A servo motor's rotor ends in a flat face, and this part joins it to a column that carries wafers. A turntable can take the column's place. Angles are from the middle of a home strip.
- Rotor: face 64 mm across; spigot 23.96 mm h7, 2.5 mm high; three M4 threads, 8 mm deep, on a 37 mm circle at 11°, 131° and 251°.
- Column: stands on three flat pads on a 37 mm circle at -49°, 71° and 191°. An M3 screw through each reaches 3.5 mm below it. The column's spigot, 23.96 mm h7, reaches 2.5 mm below the pads. Its foot is cut away over the M4 screws.
- Home strip: lies on top; two M2.5 screws, 28.5 mm out and 3.2 mm to either side, reach 4.2 mm down.
- Room: 37 mm radius, where the strip steps down.
- Loads: 770 N thrust at standstill; 2 N m.
- Clean room, wiped with isopropanol.
- 300 a year.

Two spigots of the same diameter meet here, so a plain disc with one 24 mm H7 bore centres both the rotor and the column. It is 5.5 mm thick: 2.5 mm for each spigot and 0.5 mm between them, so that they never touch.

I turn it from stainless 303, which stands isopropanol without plating, then drill and tap it. All holes go right through: three of 4.5 mm for the M4 screws, three M3 threads under the pads and two M2.5 threads for the strip. The M4 heads stay on top, because the column leaves room for them; a 4 mm counterbore would leave only 1.5 mm of metal under each head.

At 64 mm across, the disc covers the rotor's face and keeps 2 mm of metal outside the strip's threads. Torque asks 2 N m / 0.0185 m / 3 = 36 N of each M4 screw. Thrust presses the rotor's face with 770 N / 2,550 mm² = 0.30 MPa.

Chamfers of 0.5 mm lead the spigots in.

CAD program (FreeCAD, mm):

```python
"""Hub."""

from math import cos, radians, sin
import FreeCAD as App
import Part
from FreeCAD import Vector

CLEAR = {2.5: 2.9, 3: 3.4, 4: 4.5}
LEAD_IN = 0.5
HUB_D = 64
HUB_H = 5.5
SPIGOT_D = 24
FLAG_SCREW_X = 28.5
FLAG_SCREW_Y = 3.2
SPINDLE_ANGLE = -49
FOOT_CIRCLE = 37


def polar(r, angle):
    return r * cos(radians(angle)), r * sin(radians(angle))


def circle_of(d, count, start=0):
    return [polar(d / 2, start + 360 * i / count) for i in range(count)]


HUB_HOLES = circle_of(FOOT_CIRCLE, 3, SPINDLE_ANGLE + 60)
PAD_HOLES = circle_of(FOOT_CIRCLE, 3, SPINDLE_ANGLE)
FLAG_HOLES = [(FLAG_SCREW_X, -FLAG_SCREW_Y), (FLAG_SCREW_X, FLAG_SCREW_Y)]

hub = Part.makeCylinder(HUB_D / 2, HUB_H).cut(Part.makeCylinder(SPIGOT_D / 2, HUB_H))
hub = hub.makeChamfer(LEAD_IN, [e for e in hub.Edges if isinstance(e.Curve, Part.Circle)])

for holes, d in ((HUB_HOLES, CLEAR[4]), (PAD_HOLES, 3), (FLAG_HOLES, 2.5)):
    for x, y in holes:
        hub = hub.cut(Part.makeCylinder(d / 2, HUB_H, Vector(x, y, 0)))

result = hub
Part.show(result)
```
